- Gives a motor's mounting ear a firm, threaded seat on a welded sheet frame.
- Datum: the rear face of a 6 mm stainless cradle plate.
- The ear's front face lies 11 mm behind it. The ear is 12 mm thick and its end is rounded 12 mm about the bolt.
- An M8 bolt comes from behind through the ear and reaches 11 mm past its front face.
- Four seats hold one motor and must line up after the frame is welded.
- Load: about 200 N across the bolt from the overhanging rotor, plus the bolt's own pull of about 12 kN.
- 480 a year.

The 6 mm plate alone would give an M8 thread too little depth and would leave the 11 mm gap open. A turned 304 boss solves both.

- Its body is 24 mm in diameter, the size of the ear's rounded end, and 11 mm long to fill the gap. The bolt's 12 kN over the ring that meets the ear is about 34 MPa.
- A 14 mm spigot, 5 mm long, drops into a hole in the plate and places the lug. It ends 1 mm short of the plate's front face, which leaves a recess for the weld.
- The M8 hole runs right through, so the bolt can use all of its 11 mm.
- The lug is welded in without its hole. The hole is drilled 6.8 mm and threaded after welding, in a jig on the whole frame, because welding would pull a finished hole out of line and a tap follows its hole.
- Both ends are chamfered 0.5 mm.

CAD program (FreeCAD, mm):

```python
"""Motor lug."""

import FreeCAD as App
import Part
from FreeCAD import Vector

LUG_D = 24
LUG_LENGTH = 11
LUG_SPIGOT = (14, 5)
EDGE_BREAK = 0.5

spigot_d, spigot_height = LUG_SPIGOT
bottom = Vector(0, 0, -LUG_LENGTH)

lug = Part.makeCylinder(LUG_D / 2, LUG_LENGTH, bottom)
lug = lug.fuse(Part.makeCylinder(spigot_d / 2, spigot_height)).removeSplitter()

# the lowest and the highest rim
rims = [
    e for e in lug.Edges
    if abs(e.CenterOfMass.z + LUG_LENGTH) < 1e-4
    or abs(e.CenterOfMass.z - spigot_height) < 1e-4
]
lug = lug.makeChamfer(EDGE_BREAK, rims)

# through hole, drawn at the thread's 8 mm; it is drilled and threaded after welding
lug = lug.cut(Part.makeCylinder(4, LUG_LENGTH + spigot_height + 2, bottom - Vector(0, 0, 1)))

result = lug
Part.show(result)
```
